This part closes the body of a palm-sized running toy and carries its circuit board and shell. Positions are in mm from the middle axle's centre: x left, y rearward, z up.
- Lower half: rim at z 4, 1.1 wide, its outline three merged ellipses of 19 x 21, 18.4 x 42 and 19.2 x 20 (x by y), centred at y -16, 0.3 and 16, with a hollow of radius 8 about y -30.8 in the front; screw bosses 3.6 across at the foot and 3.4 at the top, up to z 6.9, at y -12.6 and 12.8, for 1.7 screws.
- Motor: can 8 high, 10 wide, 11 long, centred at y 1.65, z 5.55, lying in open saddles below. It must be held down. Its 4 mm bearing boss points right, and beyond it a pinion 3.8 across turns at x -8.65 to -10.75.
- Board: underside at z 10.6; 1.4 screws at y -18.2 and 19.
- Shell: four spigots, 1.8 x 2.6 long, at x ±7.5, y ±16.8, shoulders at z 8.2. It can be prised off.
- Switch: top at z -0.55, y 20.4, 8.5 long; must not lift.
- A plug 4.4 x 1.4 passes up at x -4.5, y 14.
- A hand presses the shell with 50 N.
- 500,000 a year, used indoors.

Two screws have to clamp the motor, trap the switch and close the body, so one ABS moulding does all three. It opens downward, has 1.1 walls and parts at the rim.

A strap bridges the motor and is 0.95 thick above it. Two small ribs under the strap are crushed by 0.1 when the screws go in, which presses the can into its saddles. With ±0.05 each on can, saddles and strap, the heights scatter by √3 x 0.05 = 0.09: a crush of 0.04 would leave some motors 0.05 loose, while 0.1 still grips by 0.01 at the low end of that scatter. The strap's top is at z 10.6, so the board rests on it as well as on two screw posts.

Collars 1.2 deep fit round the lower half's screw bosses and locate the two halves. The shell's sockets are hexagonal with three crush ribs, which grip the spigots but let them be pulled. Each socket takes 12.5 N of the press and reaches down to the rim, where it overlaps the lower wall. Its outside narrows upward by 1°. Carried on inside the walls, that taper would make it 0.04 a side wider at the rim than under the roof, and it would catch on the core, which pulls out downward. So the side of it that lies inside the walls narrows downward instead, from 3.83 across under the roof to 3.76 at the rim. Two pillars stop 0.15 above the switch. A notch, open through the right wall, clears the motor's bearing boss and pinion, and a window passes the plug.

The part in build123d (millimetres):

```python
"""Upper chassis."""

import math
from functools import cache
from build123d import *

LOW = (Align.CENTER, Align.CENTER, Align.MIN)
HIGH = (Align.CENTER, Align.CENTER, Align.MAX)
SIDES = (1, -1)  # left, right
DRAFT = 1
TRAIN_MODULE, AXLE_GEAR_TEETH, IDLER_TEETH = 0.35, 28, 20
REDUCTION_MODULE, PINION_TEETH, WHEEL_TEETH, INPUT_TEETH = 0.3, 10, 31, 36
PINION_SHIFT = 0.2  # against undercut
IDLER_Y = TRAIN_MODULE * (AXLE_GEAR_TEETH + IDLER_TEETH) / 2
AXLE_PITCH = 2 * IDLER_Y
FIRST_CENTRES = REDUCTION_MODULE * ((PINION_TEETH + WHEEL_TEETH) / 2 + PINION_SHIFT)
SECOND_CENTRES = REDUCTION_MODULE * ((PINION_TEETH + INPUT_TEETH) / 2 + PINION_SHIFT)
COMPOUND_ANGLE = 16  # up from the rearward line through the middle axle
COMPOUND_Y = SECOND_CENTRES * math.cos(math.radians(COMPOUND_ANGLE))
COMPOUND_Z = SECOND_CENTRES * math.sin(math.radians(COMPOUND_ANGLE))
MOTOR_Z = 5.55
MOTOR_ANGLE = 180 - math.degrees(math.asin((MOTOR_Z - COMPOUND_Z) / FIRST_CENTRES))
MOTOR_Y = COMPOUND_Y + FIRST_CENTRES * math.cos(math.radians(MOTOR_ANGLE))
WALL = 1.1
SPLIT_Z, LEDGE_Z, END_TOP_Z = 4, 8, 7.3
BELLY_Z = -5.55
LOBES = [(-16, 9.5, 10.5, END_TOP_Z), (0.3, 9.2, 21, LEDGE_Z), (16, 9.6, 10, END_TOP_Z)]  # y of the middle, half width, half length, top
TUB_FLANK = [(BELLY_Z, 0.9), (-2.5, 0.4), (0.5, 0.14), (SPLIT_Z, 0)]  # z, and how far the flank stands in there
DECK_FLANK = [(0, 0), (0.5, 0.5), (1, 1.7)]  # share of the height, and how far the flank stands in there
NOSE_Y, NOSE_R = -22.8, 8  # the hollow between the two prongs
NOTCH_W, NOTCH_L = 4.3, 6  # over the motor's bearing
FLOOR_Z = BELLY_Z + WALL
PEG_PLAY = 0.1
MOTOR_D, MOTOR_FLATS, MOTOR_L, MOTOR_X = 10, 8, 11, -5.5  # MOTOR_X: its front face
MOTOR_PLAY = 0.1
STRAP_L, STRAP_SLOPE = 12.8, 62
CLAMP_X, CLAMP_RIB_R, CLAMP_CRUSH = 4, 0.3, 0.1  # two ribs under the strap, which the body screws crush onto the can; can, saddles and strap scatter by 0.09
SLIDE_SWITCH_H = 3.5  # body height, along the lever
SWITCH_Y = 20.4
SWITCH_PLAY = 0.15
PILLAR_X = 3.9
PILLAR_D = 1.6
SWITCH_Z = FLOOR_Z + 0.4  # the switch's seat in the lower half
BODY_SCREW, BODY_SCREW_YS, SCREW_BOSS_D = (1.7, 5, 3.2, 1.4), (-12.6, 12.8), 3.6  # thread, length, head, its height
BOARD_SCREW, BOARD_SCREW_YS, BOARD_POST_D = (1.4, 4, 2.7, 1.15), (-18.2, 19), 3.2
PILOT = 0.8  # of the thread's diameter
SCREW_PLAY = 0.2
COLLAR_H = 1.2
BOARD_Z = 10.6
HEADER_AT = (-0.4, 14)
PLUG_GRIP = (0.7, 4.4, 1.4)
PLUG_WINDOW_X, PLUG_PLAY, PLUG_WINDOW_R = -4.5, 0.2, 0.3  # the plug passes through the upper chassis
POST_X = 7.5
SPIGOT_D = 1.8
SPIGOT_L = 2.6
SPIGOT_ROOM = 0.3
SOCKET_D = 4
SOCKET_Z = 8.2
CRUSH_RIBS, CRUSH_RIB_R, CRUSH = 3, 0.3, 0.2  # on every other flat of a hexagonal socket, and how much tighter they are than its spigot; the shell can be prised off
POSTS = [(side * POST_X, y) for side in SIDES for y in (-AXLE_PITCH, AXLE_PITCH)]


def polar(radius, angle):
    return Vector(radius * math.cos(math.radians(angle)), radius * math.sin(math.radians(angle)))


def across(x, y, z, side=1, spin=0):
    """A plane on a crosswise axis that faces that side, its x turned up from rearward by spin."""
    way = polar(1, spin)
    return Plane((x, y, z), x_dir=(0, way.X, way.Y), z_dir=(side, 0, 0))


def taper(d, length):
    """The radius to which a diameter has narrowed by its draft over that length."""
    return d / 2 - length * math.tan(math.radians(DRAFT))


def lobe_loft(y, half_w, half_l, levels):
    """A lobe through ellipses at (z, inset of the flanks, inset of the ends)."""
    with BuildPart() as lobe:
        for z, inset, end_inset in levels:
            with BuildSketch(Plane.XY.offset(z)):
                with Locations((0, y)):
                    Ellipse(half_l - end_inset, half_w - inset, rotation=90)
        loft()
    return lobe.part


def nose(z0, z1, wall, lean):
    """The hollow between the prongs, which deepens by lean from z0 to z1."""
    with BuildPart() as cutter:
        with Locations(Plane((0, NOSE_Y - NOSE_R, z0), x_dir=(0, -1, 0), z_dir=(0, 0, z1 - z0))):
            Cone(NOSE_R + wall, NOSE_R + wall + lean, abs(z1 - z0), align=LOW)
    return cutter.part


@cache
def deck_body(wall=0):
    """The upper chassis' outer shape, or with a wall the room in it."""
    with BuildPart() as body:
        for y, half_w, half_l, top in LOBES:
            add(lobe_loft(y, half_w, half_l, [(SPLIT_Z + share * (top - wall - SPLIT_Z), wall + inset * (1 - wall / 4), wall + inset * (1 - wall / 4)) for share, inset in DECK_FLANK]))
        add(nose(SPLIT_Z, LEDGE_Z, wall, TUB_FLANK[0][1]), mode=Mode.SUBTRACT)
    return body.part


def motor_section(grow=0):
    """The can's outline, with its flats above and below."""
    with BuildSketch() as can:
        Circle(MOTOR_D / 2 + grow)
        Rectangle(2 * MOTOR_D, MOTOR_FLATS + 2 * grow, mode=Mode.INTERSECT)
    return can.sketch


def motor_room():
    """The motor's place in the upper chassis, open downward."""
    with BuildPart() as room:
        with BuildSketch(across(MOTOR_X - MOTOR_PLAY, MOTOR_Y, MOTOR_Z)):
            add(motor_section(MOTOR_PLAY))
            Rectangle(MOTOR_D + 2 * MOTOR_PLAY, MOTOR_FLATS / 2, align=(Align.CENTER, Align.MAX))
        extrude(amount=MOTOR_L + 2 * MOTOR_PLAY)
        with Locations(*[(side * CLAMP_X, MOTOR_Y, MOTOR_Z + MOTOR_FLATS / 2 - CLAMP_CRUSH + CLAMP_RIB_R) for side in SIDES]):  # ribs that press it into its saddles
            Cylinder(CLAMP_RIB_R, MOTOR_D / 2, rotation=(90, 0, 0), mode=Mode.SUBTRACT)
    return room.part


@cache
def make_upper_chassis():
    with BuildPart() as deck:
        add(deck_body())
        top_r = taper(SOCKET_D, SOCKET_Z - SPLIT_Z)
        with Locations(*[(x, y, SPLIT_Z) for x, y in POSTS]):  # sockets for the shell's posts; outside the walls they narrow upward
            Cone(SOCKET_D / 2, top_r, SOCKET_Z - SPLIT_Z, align=LOW)
        add(deck_body(WALL), mode=Mode.SUBTRACT)
        with Locations(*[(x, y, SPLIT_Z) for x, y in POSTS]):  # inside the walls they narrow downward, to come off the core
            high = END_TOP_Z - WALL / 2 - SPLIT_Z
            Cone(taper(2 * top_r, high), top_r, high, align=LOW)
        with BuildSketch(Plane.YZ):  # strap over the motor, on which the board rests
            with Locations((MOTOR_Y, LEDGE_Z - WALL)):
                Trapezoid(STRAP_L, BOARD_Z - LEDGE_Z + WALL, STRAP_SLOPE, align=(Align.CENTER, Align.MIN))
        extrude(amount=MOTOR_L / 2, both=True)
        add(motor_room(), mode=Mode.SUBTRACT)
        with BuildSketch(Plane((MOTOR_X, MOTOR_Y, LEDGE_Z))):  # notch over the motor's bearing
            Rectangle(NOTCH_L, NOTCH_W, align=(Align.MAX, Align.CENTER))
        extrude(amount=SPLIT_Z - LEDGE_Z, taper=DRAFT, mode=Mode.SUBTRACT)
        with BuildSketch(Plane.XY.offset(SOCKET_Z)):  # the sockets' holes
            with Locations(*POSTS):
                RegularPolygon((SPIGOT_D + PEG_PLAY) / 2, 6, major_radius=False)
                with PolarLocations((SPIGOT_D - CRUSH) / 2 + CRUSH_RIB_R, CRUSH_RIBS, start_angle=90):
                    Circle(CRUSH_RIB_R, mode=Mode.SUBTRACT)
        extrude(amount=-SPIGOT_L - SPIGOT_ROOM, mode=Mode.SUBTRACT)
        with Locations(*[(0, y, END_TOP_Z - WALL) for y in BOARD_SCREW_YS]):  # posts for the board
            high = BOARD_Z - END_TOP_Z + WALL
            Cone(BOARD_POST_D / 2, taper(BOARD_POST_D, high), high, align=LOW)
        with Locations(*[(0, y, BOARD_Z) for y in BOARD_SCREW_YS]):
            Cylinder(PILOT * BOARD_SCREW[0] / 2, BOARD_Z - END_TOP_Z + WALL, align=HIGH, mode=Mode.SUBTRACT)
        with BuildSketch(Plane.XY.offset(LEDGE_Z - WALL)):  # collars that locate it on the screw bosses
            with Locations(*[(0, y) for y in BODY_SCREW_YS]):
                Circle(SCREW_BOSS_D / 2 + WALL)
                Circle(SCREW_BOSS_D / 2, mode=Mode.SUBTRACT)
        extrude(amount=-COLLAR_H)
        foot = SWITCH_Z + SLIDE_SWITCH_H + SWITCH_PLAY
        with Locations(*[(side * PILLAR_X, SWITCH_Y, foot) for side in SIDES]):  # pillars that hold the switch down
            high = END_TOP_Z - WALL / 2 - foot
            Cone(taper(PILLAR_D, high), PILLAR_D / 2, high, align=LOW)
        with Locations(*[(0, y, LEDGE_Z) for y in BODY_SCREW_YS]):
            Cylinder((BODY_SCREW[0] + SCREW_PLAY) / 2, WALL, align=HIGH, mode=Mode.SUBTRACT)
        with BuildSketch(Plane((PLUG_WINDOW_X, HEADER_AT[1], LEDGE_Z))):  # window for the plug and its leads
            RectangleRounded(PLUG_GRIP[2] + 2 * PLUG_PLAY, PLUG_GRIP[1] + 2 * PLUG_PLAY, PLUG_WINDOW_R)
        extrude(amount=-2 * WALL, mode=Mode.SUBTRACT)
    return deck.part


result = make_upper_chassis()
```
